A sealed robot has no fan, so its computer (15 W, 120 g) and radio (8 W, 70 g) must be held up against the underside of its finned lid. This part carries both. Positions are in mm from the middle of four M3 threads in the lid at (±60, ±46).

- Spacers 14 long stand between lid and part.
- Computer: 90 x 52, centred at (0, -26), M2.5 threads at (±41, ±22) from its own centre.
- Radio: 66 x 42, centred at (0, 29), M2.5 threads at (±29, ±17) from its own centre.
- Both are 15.5 high under 1.5 pads of 80 x 42 and 56 x 32; the lid is recessed 2.5 above them.
- Leads rise past both sides, from 50 out, over the middle 70 of the length.
- Driving shocks; 150 a year.

The spacers set the height: module and pad together are 17 mm, the space up to the recess is 16.5, and so each pad is squeezed by 0.5 mm. The tray only has to be flat and hold that squeeze. I laser-cut it from 1.52 mm 5052 sheet, with no bends.

With common pads it would not hold the squeeze. Pressed in by a third, they push back with about 0.1 MPa: 336 N on the computer and 179 N on the radio. Between the front and rear screws, 92 mm apart, that would bend the tray with 4.7 N m where the modules meet, and the 8 mm of bare sheet there would let the middle sink by 0.4 mm. The arms of sheet out to the corner screws, 15 mm long at the computer and 27 mm at the radio, would add some 0.2 mm. Such pads ease as the tray gives, but the middle would still lose most of the 0.5. I therefore specify both pads in an ultra-soft silicone gap filler that pushes back with no more than 0.03 MPa at this squeeze: 101 N on the computer and 54 N on the radio. The middle then sinks by about 0.2 mm, and the pads stay squeezed by 0.3 mm there. The softest grades conduct only about 1 W/(m K), which costs some 5 K between each module and the lid.

It measures 130 x 110 mm, which leaves 5 mm from the corner screws' centres to the sides and 9 mm to the front and rear edges. Each side has a notch 16 mm deep and 76 mm long, so the leads rise past it from 49 mm out.

Under each module a window, 72 x 40 and 48 x 30 mm, saves about 17 g and leaves a frame that carries the modules' corner screws. A strip 20 mm wide remains between the windows and ties the two sides together. All inner corners have a 5 mm radius.

CAD program (CadQuery, mm):

```python
"""Tray, drawn about the middle of its corner screws; the values ending in _Y count from the robot's front axle."""

import cadquery as cq

COVER_CLEAR = 2.9
CLEAR = {2: 2.4, 2.5: 2.9, 3: 3.4, 4: 4.5, 5: 5.5}
TRAY = (130, 110)
TRAY_Y = 144
TRAY_T = 1.52  # holds the squeeze only under ultra-soft pads, of 0.03 MPa at most
TRAY_SCREWS = [(a * 60, TRAY_Y + b * 46) for a in (-1, 1) for b in (-1, 1)]
COMPUTER, COMPUTER_Y, RADIO, RADIO_Y, MODULE_INSET = (90, 52), 118, (66, 42), 173, 4
BOTH = (-1, 1)  # left and right, or front and rear


def corners(size, inset):
    return [(a * (size[0] / 2 - inset), b * (size[1] / 2 - inset)) for a in BOTH for b in BOTH]


MODULE_SCREWS = [(u, y + v) for size, y in ((COMPUTER, COMPUTER_Y), (RADIO, RADIO_Y)) for u, v in corners(size, MODULE_INSET)]


def rounded_plate(width, length, x=0, y=0):
    return (
        cq.Workplane("XY")
        .center(x, y)
        .rect(width, length)
        .extrude(TRAY_T)
        .edges("|Z")
        .fillet(5)
    )


tray = rounded_plate(*TRAY)
for (w, l), y in ((COMPUTER, COMPUTER_Y), (RADIO, RADIO_Y)):
    tray = tray.cut(rounded_plate(w - 18, l - 12, y=y - TRAY_Y))
for s in BOTH:
    tray = tray.cut(rounded_plate(32, 76, x=s * (TRAY[0] / 2)))
for points, d in ((TRAY_SCREWS, CLEAR[3]), (MODULE_SCREWS, COVER_CLEAR)):
    tray = (
        tray.faces(">Z")
        .workplane(origin=(0, 0, 0))
        .pushPoints([(x, y - TRAY_Y) for x, y in points])
        .hole(d)
    )

result = tray
```
